A plastic body shell must be held down to a metal floor plate and still be free to grow sideways. Design the piece that sits round each hold-down screw.

The plate is 2 mm thick plus 0.06 mm of coating on each face. It has a slot 14 mm long across the vehicle and 9.6 mm wide. Above it, touching the plate's top, is the flat steel head of an M5 rivet nut, 10 mm across, fixed in the shell. The screw comes from below; its head is 9.5 mm across.

At this spot the shell moves by up to 2.4 mm across the vehicle and 0.7 mm along it, either way from the slot's middle. Jolts lift the shell with about 100 N at each screw. It all hangs in road spray. 480 a year.

The screw has to be tight while the plate stays loose, so the piece is a flanged bush that the screw clamps against the rivet nut. The barrel is 2.3 mm high. The coated plate is 2.12, which leaves 0.18 mm of float.

The barrel is 7.5 mm across. In the slot that gives 3.25 mm each way across the vehicle and 1.05 along it, or 3.19 and 0.99 less the slot's coating. The 5.3 mm bore lets the bush sit 0.15 mm off the screw's middle, so 3.04 and 0.84 are sure. That is enough both ways. An 8 mm barrel with a 5.5 mm bore would leave only 0.49 mm along the vehicle, 0.21 mm short, and would meet the slot's edge. The wall is 1.1 mm, still enough to take the screw's clamping. The rounding under the screw's head can be 5.7 mm across, so a 0.3 mm chamfer opens the bore to 5.9 mm there and lets the head sit flat.

The flange is 18 mm across and 1.5 thick. It overlaps the slot's long edges by 4.2 mm, or 3.9 inside its chamfer, and can't pull through under 100 N.

Stainless 303 turns freely and won't rust fast to the plate. The bush is turned from bar in one go, parted off and faced. Small chamfers break the barrel's top rim and both rims of the flange. The flange's upper rim slides on the plate's coating and would scrape it if it were sharp, so it has the same 0.3 mm chamfer as the others.

The model, in build123d:

```python
"""Sill bush."""

from functools import cache
from build123d import *

SILL_BUSH_BORE = 5.3  # ISO 273 fine, for M5
SILL_BUSH_D = 7.5
SILL_FLANGE = (18, 1.5)
SILL_FLOAT = 0.3
BELLY_T = 2


def half_section(*corners):
    """The section of a turned piece through (diameter, height) corners; a third number chamfers that corner."""
    spots, points = [Vector(c[0] / 2, c[1]) for c in corners], []
    for k, (corner, spot) in enumerate(zip(corners, spots)):
        points += [spot + (spots[(k + way) % len(spots)] - spot).normalized() * corner[2] for way in (-1, 1)] if len(corner) > 2 else [spot]
    return Plane.XZ * Face(Wire.make_polygon(points))


@cache
def make_sill_bush():  # the screw clamps it to the rivet nut, and leaves the floor plate free above its flange
    (flange, t), high = SILL_FLANGE, BELLY_T + SILL_FLOAT
    with BuildPart() as bush:
        # the bore's chamfer clears the rounding under the screw's head, and the flange's upper one spares the plate's coating
        revolve(half_section((SILL_BUSH_BORE, -t, 0.3), (flange, -t, 0.3), (flange, 0, 0.3), (SILL_BUSH_D, 0), (SILL_BUSH_D, high, 0.3), (SILL_BUSH_BORE, high)))
    return bush.part


result = make_sill_bush()
```
